Design the base of a bench gas purifier. It stays piped in the line and carries a replaceable cartridge. Datum: centre of the cartridge's seat.

- Valves at x = ±8 mm: 13.96 mm shank down to 7 mm, then M12 x 1 to 15.5 mm. Gas enters the inlet valve, and leaves the outlet valve, at the lower end.
- A 5 x 40 dowel at y = -8, standing 28 mm proud.
- The cartridge's 45 mm flange on the seat, held by an M48 x 2 nut that reaches 11 mm below it.
- Per valve, one G1/8 port behind and one underneath. Fittings seal on 14 mm collars. Underside plugs stand 4 mm out and reach 7 mm in; the base must still stand flat.
- Two M5 socket-head screws to the bench, under caps with 10 mm plugs.

Dry gas at 15 bar lifts the cartridge with 236 N. Room: 90 x 108 mm. The complete purifier must stay under 900 g. We have three-axis mills and need 5,000 a year.

Mass settles the material. The block has about 158 cm³: 430 g in aluminium 6061, 1.26 kg in stainless. I mill it from wrought stock, since a casting's pores can leak, and thread-mill the boss in the same set-up as the valve bores; the 4 mm relief under its thread lets the cutter run out.

The body is 80 x 95 x 20 mm; 20 mm holds a 14 mm fitting collar on the rear face. The boss rises 12 mm, so the nut ends 1 mm above the body.

Each valve sits over an 11 mm well. A straight 4.5 mm channel from the rear port passes the underside port and opens into the well below the valve's end, so three set-ups reach everything. The ports are 24 mm apart, which leaves 2.1 mm between each rear thread and the rear screw's counterbore. Recesses 4.6 mm deep keep the plugs 0.6 mm off the bench.

The valve bores are 14 H7 with 2 mm between them. The dowel's hole is 4.98 mm, for a press fit.

The part in build123d (millimetres):

```python
"""Block. Heights are from its underside: the centre of the cartridge's seat is at z = 32. SHANK_LOW and STUB_LOW are from the seat."""

from math import radians, tan
from build123d import *

BLOCK_W, BLOCK_L, BLOCK_H, EDGE = 80, 95, 20, 0.5
BOSS_D = 48
BOSS_Z = 32
BOSS_RELIEF_D, BOSS_RELIEF_W = 45, 4
MOUNT_Y = 39
MOUNT_D, MOUNT_BORE_D, MOUNT_BORE_H = 5.5, 10, 10  # for ISO 4762 M5 bench screws
VALVE_X, WELL_D, WELL_Z = 8, 11, 9  # inlet at -x, outlet at +x
PORT_D = 9.728
PORT_DRILL = 8.8
PORT_X, PORT_Z, PLUG_Y, PORT_TAP_H, PORT_H, CHANNEL_D = 12, 12, 20, 9, 11, 4.5
GASKET_T = 1
PLUG_COLLAR_H = 3
PLUG_RECESS_D, PLUG_SUNK = 19, GASKET_T + PLUG_COLLAR_H + 0.6  # the plugs clear the bench
DOWEL_D = 5
DOWEL_HOLE_D = 4.98
DOWEL_Y = -8
DOWEL_HOLE_H = 13
SHANK_D = 14
SHANK_LOW = -7
STUB_THREAD_D = 12
STUB_PITCH = 1
STUB_LOW = -15.5
STUB_TAP_H = 1.5 * STUB_PITCH - STUB_LOW
ON_BASE = (Align.CENTER, Align.CENTER, Align.MIN)
VALVES = [(-VALVE_X, 0), (VALVE_X, 0)]
MOUNTS = [(0, -MOUNT_Y), (0, MOUNT_Y)]
PLUGS = [(-PORT_X, PLUG_Y), (PORT_X, PLUG_Y)]
REAR_PORTS = [Location((x, BLOCK_L / 2, PORT_Z), (-90, 0, 0)) for x in (-PORT_X, PORT_X)]
UNDER_PORTS = [Location((x, y, PLUG_SUNK), (180, 0, 0)) for x, y in PLUGS]


def turned(*outline):
    """A solid of revolution about z, from (diameter, height) corners."""
    with BuildPart() as body:
        with BuildSketch(Plane.XZ):
            with BuildLine():
                Polyline([(d / 2, z) for d, z in outline], close=True)
            make_face()
        revolve(axis=Axis.Z)
    return body.part


def ring(bore, d, z, h):
    return turned((bore, z), (d, z), (d, z + h), (bore, z + h))


def drill_point(d):
    return d / 2 / tan(radians(59))


def drilled(d, depth):
    """A blind hole down from z = 0, with the drill's point."""
    return turned((0, 0), (d, 0), (d, -depth), (0, -depth - drill_point(d)))


relief_z, lead = BLOCK_H + BOSS_RELIEF_W, (BOSS_D - BOSS_RELIEF_D) / 2
boss = turned((0, BLOCK_H), (BOSS_RELIEF_D, BLOCK_H), (BOSS_RELIEF_D, relief_z), (BOSS_D, relief_z),
              (BOSS_D, BOSS_Z - lead), (BOSS_RELIEF_D, BOSS_Z), (0, BOSS_Z))
port = drilled(PORT_DRILL, PORT_H) + ring(0, PORT_D, -PORT_TAP_H, PORT_TAP_H)
well, channel = drilled(WELL_D, BOSS_Z - WELL_Z), drilled(CHANNEL_D, BLOCK_L / 2)
dowel_pilot = drilled(DOWEL_D - 0.2, DOWEL_HOLE_H + 1)
with BuildPart() as block:
    Box(BLOCK_W, BLOCK_L, BLOCK_H, align=ON_BASE)
    fillet(block.edges().filter_by(Axis.Z), 2 * EDGE)
    chamfer(block.edges().group_by(Axis.Z)[0] + block.edges().group_by(Axis.Z)[-1], EDGE)
    add(boss)
    with Locations((0, 0, BOSS_Z)):
        with Locations(*VALVES):
            CounterSinkHole(SHANK_D / 2, SHANK_D / 2 + EDGE, -SHANK_LOW, 60)
            Hole(STUB_THREAD_D / 2, STUB_TAP_H)
            add(well, mode=Mode.SUBTRACT)
        with Locations((0, DOWEL_Y)):
            CounterSinkHole(DOWEL_HOLE_D / 2, DOWEL_D / 2 + EDGE, DOWEL_HOLE_H, 60)
            add(dowel_pilot, mode=Mode.SUBTRACT)
    with Locations((0, 0, BLOCK_H)), Locations(*MOUNTS):
        CounterBoreHole(MOUNT_D / 2, MOUNT_BORE_D / 2, MOUNT_BORE_H)
    with Locations(*REAR_PORTS, *UNDER_PORTS):
        add(port, mode=Mode.SUBTRACT)
    with Locations(*PLUGS):
        Cylinder(PLUG_RECESS_D / 2, PLUG_SUNK, align=ON_BASE, mode=Mode.SUBTRACT)
    with Locations(*REAR_PORTS):
        add(channel, mode=Mode.SUBTRACT)

result = block.part
```
